Leads in a pallet shuttle have to cross above a moving wheel axle, where no support can stand. Four of these parts carry them; two cross an axle, and two bridge open floor. Distances are in mm from the nearer post, towards the axle.

- Two posts, M6 threads, 95 above the floor, at 0 and −36.
- Axle: Ø48, its axis at 68.5; its top comes to 92 above the floor, and it also moves 40 downwards.
- The leads lie flat on top, a bundle up to 29 wide and 6 high. They must be held along the free stretch and kept off sharp metal.
- Covers lie 126 above the floor.
- Beside the two over open floor, a battery pack is lifted out past the strip's edge; its side stands 17 from the posts' centre line.
- Temperatures reach −40 °C, with damp.
- 800 a year.

With both posts on one side, this is a cantilever: a flat strip, 32 × 124 mm, that reaches 78 mm past the nearer post and so covers the axle's middle. Its flat underside lies on the posts and keeps 3 mm above the axle, or 2 mm where a tie passes beneath.

Leads run straight over the screws, so the heads must be flush. An M6 countersink is 3.4 mm deep and would cut through 3 mm sheet. That sets the thickness at 4 mm, which is also ample for a few leads.

Cable ties hold the bundle at two places along the free stretch. Each has a pair of notches in the strip's edges, 5 mm wide and 1.2 mm deep, so a tie can't wander and its band doesn't stand out sideways.

Galvanised sheet, laser-cut, needs no coating on its faces. Its cut edges and countersinks are bare, and at 4 mm too thick for the zinc beside them to guard fully in the damp, so they get zinc-rich paint after deburring. The corners are rounded and the edges deburred for the leads' sake.

The model, in CadQuery:

```python
"""Cable bridge. Stands on two posts at its +y end; the ties lie in its notches.

The origin is the middle of the strip's underside. The nearer post, the brief's 0, is at y = 16, and the axle lies toward -y.
"""

import cadquery as cq

CLEAR = {3: 3.4, 4: 4.5, 5: 5.5, 6: 6.6, 8: 9, 10: 11}  # ISO 273 clearance holes
SINK = 2.24  # ISO 10642 head, in diameters


def both(*points):
    """The points and their mirror images in the first coordinate."""
    return [(side * p[0], *p[1:]) for side in (-1, 1) for p in points]


BRIDGE_SIZE = (32, 124, 4)
BRIDGE_POSTS = (16, 52)
BRIDGE_TIES = (-50, -12)
TIE_W = 3.6
TIE_T = 1

BRIDGE_NOTCH = (TIE_W + 1.4, TIE_T + 0.2)

notches = (
    cq.Workplane("XY")
    .pushPoints(both(*[(BRIDGE_SIZE[0] / 2, y) for y in BRIDGE_TIES]))
    .rect(2 * BRIDGE_NOTCH[1], BRIDGE_NOTCH[0])
    .extrude(BRIDGE_SIZE[2])
    .edges("|Z")
    .fillet(0.6)
)

strip = (
    cq.Workplane("XY")
    .rect(*BRIDGE_SIZE[:2])
    .extrude(BRIDGE_SIZE[2])
    .edges("|Z")
    .fillet(4)
    .cut(notches)
    .faces(">Z")
    .workplane(origin=(0, 0, 0))
    .pushPoints([(0, y) for y in BRIDGE_POSTS])
    .cskHole(CLEAR[6], SINK * 6, 90)
)

result = strip
```
